- Sheds about 600 W from eight thermoelectric modules into air; limit 75 °C, room up to 30 °C.
- Datum: centre of the module face; x along the air flow, y across it, mm.
- Modules, 40 x 40, at x = ±25, y = ±24 and ±72. They need a face flat within 0.025.
- Ten M6 bolts come through from the module side at x = ±68, y = 0, ±50 and ±100, each pulling 1,190 N. They end here.
- A water plate, 114 x 250 with its edge foam, lies over the modules and must be centred in x by 4 mm pins.
- A floor lies 52.1 from the module face. End walls stand 250.6 apart, with M4 screws at x = ±55, 5 from the module face. One M4 thermostat stud enters the front end at x = 0.
- Air: 3.1 m³/min, about 200 Pa available in all.
- 1,500 a year.

600 W into 3.1 m³/min already warms the air by about 10 K, so the fins must add little. There are 125 of them, 0.6 thick, 42 high and 120 long, at 2 mm pitch, with 1.26 m² of surface. At about 70 W/m²K and 60% fin efficiency they run 11 K above the air, an estimate to be tested.

Gaps of 1.4 by 42 are too slender to extrude. The fins are skived from 6063-T6, and the base is then faced flat, drilled and tapped.

The fins stop at x = ±60 and leave bare lands for the bolts, which thread through the full 10 of base. At the fin edge the lever is 8, so 1,190 x 8 over a 50 x 10 section gives 11 MPa. Further in, the fins stand along the bending direction and stiffen the base.

Pins at (±59, ±72) touch the plate's foam edge and centre it in x. Their holes are 7 deep and do not break through. Both ends are tapped M4.

CAD program (build123d, mm):

```python
"""Lower heat sink. Tapped for all ten tie bolts; four pins centre the liquid plate on it."""

from build123d import *

M4 = 4
PLATE_W = 108
MODULE_YS = (-72, -24, 24, 72)
EDGE_TAPE = (19, 3)
PLATE_PINS, PIN_SEAT = [(s * (PLATE_W / 2 + EDGE_TAPE[1] + 2), y) for s in (-1, 1) for y in MODULE_YS[::3]], 7
SINK_W, SINK_L, SINK_BASE = 149, 250, 10
FIN_T, FIN_PITCH, FIN_H, FIN_L, FINS = 0.6, 2, 42, 120, 125
BOLT_X = 68
BOLT_YS = (-100, -50, 0, 50, 100)
BOLT_D = 6
END_SCREW_X = 55
ON_BASE = (Align.CENTER, Align.CENTER, Align.MIN)
HANGING = (Align.CENTER, Align.CENTER, Align.MAX)
DOWN = (0, 180, 0)


def holes(places, d, depth):
    with Locations(*places):
        Cylinder(d / 2, depth, align=HANGING, mode=Mode.SUBTRACT)


BOLTS = [(x, y) for x in (-BOLT_X, BOLT_X) for y in BOLT_YS]
SINK_END_HOLES = [(x, s) for x in (-END_SCREW_X, END_SCREW_X) for s in (-1, 1)] + [(0, -1)]  # x, front or rear end


def heat_sink(bolt_hole):
    with BuildPart() as sink:
        Box(SINK_W, SINK_L, SINK_BASE, align=ON_BASE)
        holes([(*at, SINK_BASE) for at in BOLTS], bolt_hole, SINK_BASE)
        ends = [Location((x, s * SINK_L / 2, SINK_BASE / 2), (-90 * s, 0, 0)) for x, s in SINK_END_HOLES]
        holes(ends, M4, 10)
        holes(ends, 3.3, 13)
        with Locations(*[(0, (FIN_T - SINK_L) / 2 + i * FIN_PITCH, SINK_BASE) for i in range(FINS)]):
            Box(FIN_L, FIN_T, FIN_H, align=ON_BASE)
    return sink.part


with BuildPart() as sink:
    add(heat_sink(BOLT_D))
    holes([Location((*at, 0), DOWN) for at in PLATE_PINS], 4, PIN_SEAT)

result = sink.part
```
